Seven service doors and a keyboard flap on a printer's cabinet turn on concealed hinges, two each. This part is the half on the door. Datum: the pin's axis.
- The door is 2 mm sheet with a 20 mm deep folded edge, whose inside radius is 2 mm. The axis lies 12 mm from the outer face and 12 mm from the door's outer edge.
- The frame's hinge arm has an eye 12 mm in diameter and 10 mm thick, which turns on the pin.
- The pin is 6 mm m6, 24 mm long, and must stay fixed in the door's half.
- At 90° the door stops against the arm's leg, whose face is 8 mm from the axis.
- The heaviest door weighs about 22 kg. Someone may push it past its stop with 50 N, 680 mm from the axis.
- 16 per machine, 40 machines a year.

The lug is a fork round the arm's eye, so the pin is held at both ends and doesn't bend like a peg. It fills the corner of the door's fold: two faces lie against the sheet, 10 mm from the axis, and a 3 mm radius clears the fold's 2 mm.

The slot is 10.8 mm wide for the 10 mm eye. Behind it, a 3 mm web stays 1 mm clear of the eye. The web ends level with the fold, 8 mm from the axis, so both meet the arm's leg at 90°. A push of 50 N then gives 50 x 680 / 9.5 / 2 = 1.8 kN at each lug. Over 5 x 10 mm of edge that is 36 MPa; the thin fold alone would take about twice as much.

The bore is reamed to 5.98 mm, which grips the pin over the two 6.6 mm cheeks. S355 bar is milled, as the fork is too thick to fold from sheet, and it welds well to the door.

CAD program (FreeCAD, mm):

```python
"""Hinge lug."""

import FreeCAD as App
import Part
from FreeCAD import Vector

SHEET = 2
LIP = 20
HINGE_IN = 12
PIN_SEAT = {6: 5.98, 8: 7.98, 10: 9.98}  # reamed under size, so that m6 pins stay in


def round_corner(shape, x, y, radius):
    """Rounds the upright edge whose middle is at (x, y, 0)."""
    middle = Vector(x, y, 0)
    edges = [e for e in shape.Edges if e.CenterOfMass.distanceToPoint(middle) < 1e-4]
    return shape.makeFillet(radius, edges)


back, edge = SHEET - HINGE_IN, LIP - HINGE_IN

lug = Part.makeBox(9 - back, edge - back, 24, Vector(back, back, -12))
lug = round_corner(lug, back, back, 3)
lug = round_corner(lug, 9, edge, 5)

# the slot runs out past the open sides
slot = Part.makeBox(9 + 7 + 1, edge - back + 2, 10.8, Vector(-7, back - 1, -10.8 / 2))
pin = Part.makeCylinder(PIN_SEAT[6] / 2, 24, Vector(0, 0, -12))
lug = lug.cut(slot).cut(pin)

result = lug.removeSplitter()
Part.show(result)
```
